The jaws of an underwater gripper are worked by a sliding link that runs from a dry motor out into the water, at up to 2 MPa. Take the front face of its guide as zero: the guide is a hard-coated aluminium bore of 10 mm that reaches back to -75 mm. The motor's face is at -93 mm, and its M6 x 1 steel screw stands 24 mm out of it, the first 1 mm plain, at 6 mm diameter; behind the guide there is room for 15 mm diameter.

In front, a 5 mm cross pin at 15 mm engages the jaw levers, which leave a 5 mm gap for the link and keep it from turning. From that position the link moves 10 mm forward to open and 4.5 mm back to cross the jaws, and it must itself form both end stops. The screw pushes or pulls with up to 800 N. Forty are needed a year.

This link is also the nut, so phosphor bronze suits it: it runs on the steel screw and in the hard-coated bore, and stands sea water. It is turned from rod to 9.92 mm.

The M6 thread is a blind hole from the rear. It ends 34 mm behind the O-ring, so the screw stays dry; with the jaws fully open, 8 mm of thread are still engaged. The O-ring sits at -25 mm and stays inside the guide through the whole stroke.

A 14 mm collar at the rear makes both stops. Its front face meets the guide after 10 mm, and the rod's tail meets the motor after 4.5 mm. For that, the mouth of the hole is bored out to 6.5 mm, 1.5 mm deep: a thread that started right at the tail would jam on the screw's plain first millimetre after 3.5 mm, 1 mm short.

The front is milled to a 4.6 mm tang, with 0.2 mm to the lever on each side, and reamed for a press fit of the pin. That is the weakest section: about 21 mm² beside the hole, or 38 MPa at 800 N.

The model, in OpenSCAD:

```openscad
// Push rod.

$fn = 96;
eps = 0.01;

PITCH = 1;
SPINDLE_END = -75;
GRIP_MOTOR = -93;
SCREW_D = 6;
SCREW_L = 24;
ROD_D = 10;
ROD_COLLAR = 14;  // the collar stops on the spindle when open, and on the motor's face when the blades have crossed
ROD_SEAL = -25;
TANG = 4.6;
STROKE = 10;
OVERTRAVEL = 4.5;
ROD_REAR = GRIP_MOTOR + OVERTRAVEL;
ROD_PIN_X = 15;
ROD_PIN = 5;

ROD_TIP = ROD_PIN_X + 6;
MOUTH_D = 6.5;  // the hole's mouth clears the screw's plain first millimetre
MOUTH_L = 1.5;

// (diameter, z)
ROD = [
    [0, ROD_REAR + MOUTH_L],
    [MOUTH_D, ROD_REAR + MOUTH_L],
    [MOUTH_D, ROD_REAR],
    [ROD_COLLAR - 1, ROD_REAR],
    [ROD_COLLAR, ROD_REAR + 0.5],
    [ROD_COLLAR, SPINDLE_END - STROKE],
    [ROD_D - 0.08, SPINDLE_END - STROKE],
    [ROD_D - 0.08, ROD_SEAL - 1.1],
    [7.6, ROD_SEAL - 1.1],
    [7.6, ROD_SEAL + 1.1],
    [ROD_D - 0.08, ROD_SEAL + 1.1],
    [ROD_D - 0.08, ROD_TIP - 1],
    [ROD_D - 2, ROD_TIP],
    [0, ROD_TIP]
];

// Turned piece from (diameter, z).
module turned(points) {
    rotate_extrude()
        polygon([for (p = points) [p[0] / 2, p[1]]]);
}

// Tapped hole going up from z = 0, with the drill's point at its end.
module tapped(m, length, pitch) {
    d = m - pitch;
    depth = length + 2 * pitch;
    turned([
        [0, -eps],
        [m, -eps],
        [m, length],
        [d, length],
        [d, depth],
        [0, depth + 0.3 * d]
    ]);
}

// Flats on both sides of the tang.
module flats(across, z0, z1) {
    for (side = [-1, 1])
        translate([0, side * (across / 2 + 10), (z0 + z1) / 2])
            cube([80, 20, z1 - z0], center = true);
}

difference() {
    turned(ROD);

    flats(TANG, -2, ROD_TIP + 1);

    translate([0, 0, ROD_REAR + MOUTH_L])
        tapped(SCREW_D, SCREW_L + 2 - MOUTH_L, PITCH);

    translate([0, 0, ROD_PIN_X])
        rotate([90, 0, 0])
            cylinder(d = ROD_PIN - 0.02, h = TANG + 2, center = true);
}
```
